- One of two upright plates, 60 mm apart, that carry a motor, its propeller and its inverter out from a frame boom.
- Datum: r from the rotor axis towards the boom, z up.
- Thrust: 690 N up at r 0 for the pair, 415 N in hover.
- Boom: from r 640 on, z −35 to 25, with sleeves for 10 mm fitted bolts at r 790, 842 and 894, z 7.
- Motor mount: 5 mm dowels at (87, 135) and (133, 135); M5 threads 9 mm above and below each.
- Inverter: M5 threads at r 187 and 373, z 135 and 221.
- Two channels join the plates by 4 mm rivets at 50 mm pitch, from (613, 82) to (445, 191) and from (376, 73) to (521, 33).
- Keep clear of the motor (r 110, up to z 102; its winding, r 95, up to z 109) and the propeller (r 610, up to z 0).
- The guard ring is slotted to suit.
- 16 a year.

The root decides the plate. At the first bolt the pair carries 690 N × 0.79 m = 545 N·m. With 4 mm plates 59.5 mm deep, less the bolt hole, the section modulus of the two is 4.6 cm³ at the lower edge and 3.9 cm³ at the upper one. That makes 119 MPa in tension and 140 MPa in compression at peak, and 71 and 84 MPa in hover. That suits 7075-T6.

I mill the outline and ream the bolt and dowel holes, because the fitted bolts and dowels carry the load in shear.

From the boom the plate climbs over the propeller to the motor mount. Its lower edge stays above z 8 inside the propeller's circle. A step at r 122 clears the motor's rim by about 15 mm, and the edge at z 118 clears its winding by 9 mm. Beside the inverter the plate rises to z 236, to reach the upper screws.

Three windows with rounded corners take out metal away from the root. There is also a 24 mm round hole at r 255.

The part in build123d (millimetres):

```python
"""Arm cheek, drawn lying flat: X is r, Y is the height z above the same datum, and Z is the plate's thickness."""

from math import atan2, degrees
from build123d import *

FRAME_TOP = 25
CLEAR = {3: 3.4, 4: 4.5, 5: 5.5, 8: 9}
FITTED_D = 10
RIVET_HOLE = 4.1
DOWEL_D = 5
DOWEL_PLAY = 0.1
BOOM = (60, 60, 2.5)
BOOM_Z, BOOM_LOW = FRAME_TOP - BOOM[1] / 2, FRAME_TOP - BOOM[1]
CHEEK_T = 4
CHEEK = [(76, 118, 4), (76, 152, 4), (172, 152, 8), (172, 236, 8), (395, 236, 30), (690, 45, 60), (740, FRAME_TOP - 0.5, 100), (913, FRAME_TOP - 0.5, 6), (913, BOOM_LOW, 6),
         (632, BOOM_LOW, 6), (632, 10, 30), (560, 10, 200), (330, 75, 200), (122, 75, 6), (122, 118, 5)]
CHEEK_WINDOWS = [[(205, 158, 5), (345, 158, 5), (345, 205, 5), (205, 205, 5)], [(392, 135, 6), (450, 135, 6), (450, 174, 6), (392, 212, 6)], [(490, 102, 6), (562, 102, 4), (490, 148, 6)]]
CHEEK_EYE = (255, 101, 24)
RIVET_PITCH = 50
RIVET_EDGE = 11
CAPS = {"Top cap": (CHEEK[5], CHEEK[4], 60, 5), "Bottom cap": (CHEEK[12], CHEEK[11], 20, 4)}  # the cheek's edge from corner to corner, set-back, rivets a side
ROOT_BOLTS = [(r, BOOM_Z + 12) for r in (790, 842, 894)]  # in sleeves, on the side that thrust compresses; a power plug passes under them
LUG_DOWELS = [(87, 135), (133, 135)]
LUG_SCREWS = [(r, z + dz) for r, z in LUG_DOWELS for dz in (-9, 9)]
CASE_AT = (280, 178)
CASE_SCREWS = [(x, y) for x in (-93, 93) for y in (-43, 43)]
UP = (0, 0, 1)


def outline(corners):
    """A flat face from corners (u, v) or (u, v, radius)."""
    with BuildSketch() as sketch:
        Polygon(*[c[:2] for c in corners], align=None)
        for u, v, radius in (c for c in corners if len(c) == 3):
            fillet(sketch.vertices().sort_by_distance((u, v, 0))[0], radius)
    face = sketch.face()
    return face if face.normal_at().Z > 0 else -face


def disc(d, z0, z1, at=((0, 0),), mode=Mode.ADD):
    with Locations(*[(x, y, (z0 + z1) / 2) for x, y in at]):
        Cylinder(d / 2, abs(z1 - z0), mode=mode)


def bore(d, z0, z1, at=((0, 0),)):
    disc(d, z0, z1, at, Mode.SUBTRACT)


CHEEK_SCREWS = LUG_SCREWS + [(CASE_AT[0] + x, CASE_AT[1] + y) for x, y in CASE_SCREWS]
CAP_PLACES = {name: Pos(*a[:2]) * Rot(Z=degrees(atan2(b[1] - a[1], b[0] - a[0]))) * Pos(X=back) for name, (a, b, back, _) in CAPS.items()}
CAP_HOLES = {name: [(RIVET_PITCH * (k + 0.5), RIVET_EDGE) for k in range(count)] for name, (*_, count) in CAPS.items()}
CAP_RIVETS = [tuple((CAP_PLACES[name] * Pos(*hole)).position)[:2] for name, holes in CAP_HOLES.items() for hole in holes]
CHEEK_HOLES = {FITTED_D: ROOT_BOLTS, CLEAR[5]: CHEEK_SCREWS, DOWEL_D + DOWEL_PLAY: LUG_DOWELS, RIVET_HOLE: CAP_RIVETS}
face = outline(CHEEK)
thickness = CHEEK_T
holes = CHEEK_HOLES | {CHEEK_EYE[2]: [CHEEK_EYE[:2]]}
windows = CHEEK_WINDOWS

with BuildPart() as piece:
    extrude(face, thickness, dir=UP)
    for d, centres in holes.items():
        bore(d, 0, thickness, centres)
    for window in windows:
        extrude(outline(window), thickness, mode=Mode.SUBTRACT)

result = piece.part
```
